A hoist's speed is set by sliding a grip 8 mm up or down. Sensors in a box above read a small magnet that must follow the grip exactly; this part links the two.

- Below: an acetal slider with an M3 thread, 9.5 mm deep, in its flat top. It is 18 mm high, and its 14.2 mm bore slides on a 14 mm rod.
- Above: a rod magnet, 4 mm in diameter, whose lower end stands 53 mm over the slider's top. A sleeve of 4.1 mm bore, glued on, reaches 8 mm down over this part.
- Between them it passes 4.5 mm holes in a steel spring seat and an aluminium collar, and must not rub. With the grip in neutral, the collar's top is 36 mm over the slider's.
- It must not bend the magnet's field.
- Forces are no more than the magnet's weight and knocks. Some damp gets in.

4,000 a year.

Steel would draw the field away from the sensors, so the stem is brass. C360 also cuts cleanly and doesn't rust.

It is drawn bar of 4 mm, the magnet's own diameter, so one plain sleeve fits both. In the 4.5 mm holes that leaves 0.25 mm all round while the slider stands straight. In the collar that is too little: the slider's play on its rod lets it lean by 0.2 mm in 18, and with the grip at its lowest the collar's top is 36 + 8 + 9 = 53 mm above the slider's middle, so the stem can move 0.59 mm sideways there and rub. The collar's designer is asked to open that hole to 5.5 mm, which leaves 0.75 mm all round. The bar's surface is good enough as bought. The lathe only cuts it to length and makes the thread, which suits so small a part.

The plain length is 53 mm, which puts the magnet at its height when the shoulder sits on the slider. Below it, 8 mm reach into the slider: 6.5 mm of M3, and 1.5 mm under the shoulder that are relieved to 2.3 mm, so that the thread doesn't run into the shoulder and hold it off the slider. The shoulder is only 0.5 mm wide, but it carries next to nothing. Thread locker keeps it from turning loose.

The part in build123d (millimetres):

```python
"""Magnet stem."""

from build123d import *

LEAD_IN = 0.5
PITCHES = {3: 0.5, 4: 0.7, 5: 0.8}
STEM_THREAD = (3, 8)
STEM_L = 53
GRIP_MAGNET = (4, 20)


def turned(profile, at=Plane.XY, mode=Mode.ADD):
    """Revolves (radius, height) corners about the normal of one plane or several. A pair of points is an arc through the first; a third number rounds that corner."""
    with BuildSketch() as half:
        with BuildLine():
            here = profile[0][:2]
            for step in [*profile[1:], profile[0]]:
                if isinstance(step[0], tuple):
                    ThreePointArc(here, *step[:2])
                    here = step[1]
                else:
                    Line(here, step[:2])
                    here = step[:2]
        make_face()
        for corner in profile:
            if len(corner) > 2:
                fillet(half.vertices().sort_by_distance(corner[1] if isinstance(corner[0], tuple) else corner[:2])[0], corner[2])
    solid = revolve(Plane.XZ * half.sketch, Axis.Z, mode=Mode.PRIVATE).solid()
    add([solid.moved(plane.location) for plane in (at if isinstance(at, list) else [at])], mode=mode)


def stepped(start, steps, lead=LEAD_IN):
    """The profile of a shaft from (diameter, end) steps, with a lead-in at both ends."""
    corners = []
    for d, end in steps:
        corners += [(d / 2, start), (d / 2, end)]
        start = end
    (r0, z0), (r1, z1) = corners[0], corners[-1]
    return [(0, z0), (r0 - lead, z0), (r0, z0 + lead), *corners[1:-1], (r1, z1 - lead), (r1 - lead, z1), (0, z1)]


def shouldered(thread, d, length):
    """A round with a thread below its shoulder, and a relief between them."""
    size, reach = thread
    turned(stepped(-reach, [(size, -1.5), (size - 1.4 * PITCHES[size], 0), (d, length)], 0.3))


with BuildPart() as stem:
    shouldered(STEM_THREAD, GRIP_MAGNET[0], STEM_L)

result = stem.part
```
